- Under a delivery robot's deck this beam links two side rails, holds the foot of the column that carries the head, and supports the rear of the deck lid.
- Datum: middle of the column's front face, at the level of the rails' top; x rearward, mm.
- Rails: inner faces at y = ±160, with slots at x = -44, z = -14 to -9.
- Column: 50.8 wide, foot at z = -86. Four M5 screws come from behind at y = ±16.5, z = -27 and -75.
- Cables leave the column's open foot and must be tied 10 below it.
- Lid: M3 standoffs, 5.4 across, at x = -11, y = ±148. Two 6 mm pins hang from it at x = -19, y = ±82, down to z = -38. A 12 wide gasket sits on the beam's top.
- Hatch: an opening behind the column, 186 wide, from z = -18 to -103. A finger through it pushes the lid up by the pins.
- Loads: 100 N on the lid; about 15 N at the column's foot from a push at the head, plus some 5 kg of weight.
- 300 a year.

One folded piece can do all three jobs. I take a channel of 1.52 steel, 45 wide, open downward: the flat top seats the gasket and the standoffs, and the legs give stiffness. Taken as a plain 18 deep channel over 320, it sees at most 31 MPa from 100 N in the middle.

The rear leg is the column's seat. It runs 18 deep near the rails, then widens into a plate that reaches the column's foot and takes four M5 clinch nuts, on a pattern of 33 × 48. Full depth across the whole width would add weight and wall the pins off from the hatch; at 18 deep, the leg leaves their last 20 within a finger's reach.

Below the foot a tongue 8 wide continues, with a 14 wide end that keeps a cable tie from slipping off. It needs no piece of its own, being cut from the same leg, only a blank 17 deeper.

Lugs on the front leg enter the rails' slots and place the beam for welding. Their play of 0.25 still lets it tip by 3°, or 2 mm at the rear edge, so clamp its top flush with the rails' before tacking. Holes of 10 pass the lid's 6 mm pins freely.

The model, in FreeCAD:

```python
"""Column beam."""

import math
import FreeCAD as App
import Part
from FreeCAD import Vector

T_SKIN = 1.21
T_FRAME = 1.52
T_PLATE = 3.04
CLINCH = {3: 4.2, 4: 5.4, 5: 6.4, 6: 8.7}
DECK_Z = 400
UNDER_DECK = DECK_Z - T_SKIN
FRAME_Z = UNDER_DECK - T_PLATE  # the rails' top above the floor, set low enough for the lid to lie flush on its gasket
RAIL_Y, BEAM_W, BEAM_H = 160, 45, 18
DECK_STANDOFF_D = 5.4  # wide-barrel M3 clinch standoffs, type SO-3.5M3, give the lid a seat round its wide holes
LID_PIN_HOLE = 10
LID_PINS = [(258, -82), (258, 82)]
BEAM_LUG_Z = (-14, -9)
DECK_SCREW_Y = (148, 119)
DECK_SCREW_REAR_X = 266
TUBE_W = 19.05
BACK_X = 296  # rear face of the column
COLUMN_FOOT_Z, COLUMN_TIE_Z = 310, 300
COLUMN_SCREWS = [(y, z) for y in (-16.5, 16.5) for z in (321, 369)]


def outline(*corners):
    """A face through corners (x, y), or (x, y, radius) where they are rounded."""
    points, ends, edges = [Vector(c[0], c[1], 0) for c in corners], [], []
    for k, corner in enumerate(corners):
        p, r = points[k], corner[2] if len(corner) > 2 else 0
        if not r:
            ends.append((p, None, p))
            continue
        a, b = (points[k - 1] - p).normalize(), (points[(k + 1) % len(points)] - p).normalize()
        half = a.getAngle(b) / 2
        middle = p + (a + b).normalize() * (r / math.sin(half) - r)
        ends.append((p + a * (r / math.tan(half)), middle, p + b * (r / math.tan(half))))
    for k, (start, middle, end) in enumerate(ends):
        if middle is not None:
            edges.append(Part.Arc(start, middle, end).toShape())
        edges.append(Part.LineSegment(end, ends[(k + 1) % len(ends)][0]).toShape())
    return Part.Face(Part.Wire(edges))


def holes(points, d, axis=Vector(0, 0, 1), reach=4):
    """Cylinders that cut holes through the sheet at points, along an axis."""
    return [Part.makeCylinder(d / 2, 2 * reach, p - axis * reach, axis) for p in points]


foot, tie = COLUMN_FOOT_Z - FRAME_Z, COLUMN_TIE_Z - FRAME_Z
tongue = [(7, tie - 7), (7, tie - 3), (4, tie - 3, 1), (4, foot, 3)]  # the column's cables are tied to it

section = outline(
    (0, tie - 7), (0, 0, 2 * T_FRAME), (-BEAM_W, 0, 2 * T_FRAME), (-BEAM_W, -BEAM_H),
    (T_FRAME - BEAM_W, -BEAM_H), (T_FRAME - BEAM_W, -T_FRAME, T_FRAME), (-T_FRAME, -T_FRAME, T_FRAME), (-T_FRAME, tie - 7),
)
section.Placement = App.Placement(Vector(0, -RAIL_Y, 0), App.Rotation(Vector(1, 0, 0), 90))
beam = section.extrude(Vector(0, 2 * RAIL_Y, 0))

scrap = [*tongue, (34, foot), (80, -BEAM_H), (RAIL_Y, -BEAM_H), (RAIL_Y, tie - 7)]
for side in (-1, 1):
    face = outline(*[(side * c[0], *c[1:]) for c in scrap])
    # x and y of the outline run along y and z
    face.Placement = App.Placement(Vector(-2 * T_FRAME, 0, 0), App.Rotation(Vector(1, 1, 1), 120))
    beam = beam.cut(face.extrude(Vector(4 * T_FRAME, 0, 0)))

lugs = Part.makeBox(
    T_FRAME, 2 * (RAIL_Y + T_FRAME), BEAM_LUG_Z[1] - BEAM_LUG_Z[0],
    Vector(-BEAM_W, -RAIL_Y - T_FRAME, BEAM_LUG_Z[0]),
)
beam = beam.fuse(lugs).removeSplitter()

cutters = holes([Vector(DECK_SCREW_REAR_X - BACK_X + TUBE_W, s * DECK_SCREW_Y[0], 0) for s in (-1, 1)], DECK_STANDOFF_D)
cutters += holes([Vector(x - BACK_X + TUBE_W, y, 0) for x, y in LID_PINS], LID_PIN_HOLE)
cutters += holes([Vector(0, y, z - FRAME_Z) for y, z in COLUMN_SCREWS], CLINCH[5], Vector(1, 0, 0))
beam = beam.cut(cutters)

result = beam
Part.show(result)
```
